- Job: ties together the three rods of a laser's frame near mid-length and carries the rear end of the pump chamber.
- Rods: 20 f7. Datum is the near low rod's axis. The far low rod is 135 across at the same height; the upper rod is 106 across and 106 up. The part slides on from the end and is then fixed.
- Chamber base: its flat underside is 15 above the datum and, over this part, spans 22 to 84 across. Two M4 screws from above, at 34 and 76 across, reach 7 mm in.
- Room along the rods: 24 mm, starting at the chamber's rear wall; the two screws lie 12 mm behind that wall.
- Keep clear: a 20 mm beam tube, 54 across and 51 up; the machine bed, 30 below the datum.
- The next ties on the upper rod are 337 mm ahead and 252 mm behind.
- Load: about 20 N from the chamber. Indoor air.
- 200 a year.

Three rods, with the upper one off to the far side, call for an L: a low bar under the beam and a column up to the third rod. The column starts 91 mm across, well clear of the beam tube. I mill it 22 mm thick from 6061, which leaves 2 mm of the room free, and anodise it.

The bores are 20 H7, so the part slides on the f7 rods. A 1 mm slit and an M4 pinch screw then close each one. The near bore is slit outward, the far one upward and the top one sideways. The wall over the top rod is 5 mm.

The bar's top is the chamber's seat, 15 mm above the rods' centres. The column stands only 15 mm from the second chamber screw and would foul a tapping spindle from above. Both threads are therefore cut from below, through 8 mm counterbores that leave 11 mm of thread for the 7 mm the screws need.

CAD program (build123d, mm):

```python
"""Middle carrier.

x runs across from the near low rod, y rearward from the face toward the chamber, z up from the machine bed.
The brief's datum, the near low rod's axis, is at z = 30.
"""

import math
from build123d import *

X, Y, Z = Vector(1, 0, 0), Vector(0, 1, 0), Vector(0, 0, 1)
PITCH = {2: 0.4, 2.5: 0.45, 3: 0.5, 4: 0.7, 5: 0.8, 6: 1, 8: 1.25, 10: 1.5}
CORE = {2: 1.6, 2.5: 2.05, 3: 2.5, 4: 3.3, 5: 4.2, 8: 6.8, 10: 8.5}
CLEAR = {2: 2.4, 2.5: 2.9, 3: 3.4, 4: 4.5, 5: 5.5}
COUNTERBORE = {2.5: 5, 3: 6, 4: 8, 5: 9.5}
SINK = {m: m + 0.4 for m in COUNTERBORE}
LEAD_IN = 0.5
ROD_D = 20
ROD_Z, FAR_X, TOP_X, TOP_Z = 30, 135, 106, 136
RODS = [(0, ROD_Z), (FAR_X, ROD_Z), (TOP_X, TOP_Z)]
KEEL, DECK = 15, 45  # underside and top of the low bar
SLIT, PINCH_L = 1, 20
ROOT_R = 5  # inside corners keep the cutter's radius
CARRIER_T, CARRIER_END, CARRIER_R, PINCH_X = 22, 20, 12, 15
MIDDLE_Y = 541
COLUMN_X0, COLUMN_X1, CROWN_R, LUG_X = 91, 119, 15, 126
HEEL_X, HEEL_Z = 150, 50
CARRIER_PINCHES = [(x, DECK, Z, DECK - ROD_Z, SINK[4]) for x in (-PINCH_X, FAR_X + PINCH_X)]
TALL_PINCHES = [CARRIER_PINCHES[0], (120, TOP_Z + CROWN_R, Z, CROWN_R, SINK[4]), (HEEL_X, DECK, X, HEEL_X - FAR_X, SINK[4])]
BLOCK_SINK = 19
BASE_SCREW_XS, BASE_SCREW_YS = (34, 76), (246, 552)
UP, DOWN = (Align.CENTER, Align.CENTER, Align.MIN), (Align.CENTER, Align.CENTER, Align.MAX)


def facing(point, out):
    """A place whose z axis points along out."""
    return Plane(point, z_dir=out).location


def mouths(points, out):
    return Locations(*[facing(point, out) for point in points])


def outline(corners):
    """A polygon in the open sketch; a third number rounds that corner."""
    Polygon(*[corner[:2] for corner in corners], align=None)
    for u, v, radius in (corner for corner in corners if len(corner) == 3):
        fillet(vertices().sort_by_distance((u, v, 0))[0], radius)


def drill(d, depth):
    Cylinder(d / 2, depth, align=DOWN, mode=Mode.SUBTRACT)


def lead_in(d):
    Cone(d / 2, d / 2 + LEAD_IN, LEAD_IN, align=DOWN, mode=Mode.SUBTRACT)


def tap(m, reach):
    """A blind thread for a screw that reaches so far in."""
    depth = math.ceil(reach + 1.6 * PITCH[m])
    drill(m, depth)
    drill(CORE[m], depth + 2 * PITCH[m])


def counterbore(m, depth, sink=None):
    drill(CLEAR[m], depth)
    drill(COUNTERBORE[m], sink or SINK[m])


def seats(centres, d, thickness):
    """Bores along y through a plate, with a lead-in at each end."""
    with mouths([(x, 0, z) for x, z in centres], -Y):
        drill(d, thickness)
        lead_in(d)
    with mouths([(x, thickness, z) for x, z in centres], Y):
        lead_in(d)


def slit(centre, out, length, thickness):
    """A saw cut from the centre of a bore outward."""
    with Locations(Plane((centre[0], thickness / 2, centre[1]), x_dir=Y, z_dir=out)):
        Box(thickness, SLIT, length, align=UP, mode=Mode.SUBTRACT)


def pinch_holes(m, pinches, thickness, through=False, length=PINCH_L):
    for x, z, out, to_slit, sink in pinches:
        with mouths([(x, thickness / 2, z)], out):
            counterbore(m, to_slit, sink)
            if through:
                drill(m, 2 * to_slit)
            else:
                tap(m, sink + length)


def tall_carrier():
    """An L that grips all three rods."""
    top, chin = TOP_Z + CROWN_R, TOP_Z - CROWN_R
    with BuildPart() as carrier:
        with BuildSketch(Plane.XZ):
            outline([
                (-CARRIER_END, DECK), (-CARRIER_END, KEEL, CARRIER_R), (HEEL_X, KEEL, CARRIER_R), (HEEL_X, HEEL_Z),
                (COLUMN_X1, HEEL_Z, ROOT_R), (COLUMN_X1, chin - (LUG_X - COLUMN_X1), ROOT_R), (LUG_X, chin), (LUG_X, top),
                (COLUMN_X0, top, CROWN_R), (COLUMN_X0, DECK, ROOT_R),
            ])
        extrude(amount=-CARRIER_T)
        seats(RODS, ROD_D, CARRIER_T)
        slit(RODS[0], -X, CARRIER_END, CARRIER_T)
        slit(RODS[1], Z, HEEL_Z - ROD_Z, CARRIER_T)
        slit(RODS[2], X, LUG_X - TOP_X, CARRIER_T)
        pinch_holes(4, TALL_PINCHES[:1], CARRIER_T, through=True)
        pinch_holes(4, TALL_PINCHES[1:], CARRIER_T)
    return carrier.part


with BuildPart() as carrier:
    add(tall_carrier())
    with mouths([(x, BASE_SCREW_YS[1] - MIDDLE_Y, KEEL) for x in BASE_SCREW_XS], -Z):
        drill(4, DECK - KEEL)  # M4, tapped from below because of the column
        drill(COUNTERBORE[4], BLOCK_SINK)

result = carrier.part
```
